Technicians reach the equipment in the base of a kitchen cabinet through two openings in its back. Each needs a removable cover that also lets air through. Two per machine, 200 a year.

Dimensions are from the opening's centre.

- Opening: 640 mm wide, 636 mm high, in a flat 1.5 mm steel panel.
- A switch enclosure begins 350 mm to one side.
- Behind one cover, a refrigeration unit blows warm air out through a cowl 380 mm wide, from 314 mm below the centre to 23 mm above it.
- Fingers must not pass: gaps under 12 mm.
- Removed with a hand tool a few times a year, by one person.
- Indoors, dry side of the machine, same dark colour as the panel around it.

This is a dry, painted outer panel, so coated DC01 does the job and stainless would add cost for nothing. A flat 1.5 mm sheet of 680 × 660 mm laps the opening by 20 mm at the sides and 12 mm above and below. It ends 10 mm short of the switch enclosure.

Four M5 screws stand in the side laps, at ±330 and ±250 mm. A plain sheet couldn't be screwed on, so each screw has a through hole of 5.5 mm, in the middle of the 20 mm lap. The sheet weighs about 5 kg, so one person can hold it while undoing them.

The air leaves through 40 slots of 150 × 8 mm, 480 cm² in all. They lie from 301 mm below the centre to 11 mm above it, inside the cowl's mouth, so the warm air goes straight out. At 8 mm they keep fingers away. The laser cuts them with the outline. Corners are rounded to 6 mm, which also helps the coating hold.

CAD program (CadQuery, mm):

```python
"""Service cover."""

import cadquery as cq

SKIN = 1.5
COVER_W = 680
COVER_H = 660
SCREW_PITCH = (660, 500)  # across and up
SCREW_HOLE = 5.5  # clears M5


def screw_holes(body):
    """Cuts the through holes of the four screws in the side laps."""
    holes = (
        cq.Workplane("XZ")
        .rarray(*SCREW_PITCH, 2, 2)
        .circle(SCREW_HOLE / 2)
        .extrude(SKIN, both=True)
    )
    return body.cut(holes)


def vents(body, x, z, columns, rows):
    slots = (
        cq.Workplane("XZ")
        .center(x, z)
        .rarray(170, 16, columns, rows)
        .rect(150, 8)
        .extrude(SKIN, both=True)
    )
    return body.cut(slots)


cover = cq.Workplane("XY").box(COVER_W, SKIN, COVER_H).edges("|Y").fillet(6)
cover = vents(cover, 0, -145, 2, 20)
cover = screw_holes(cover)

result = cover
```
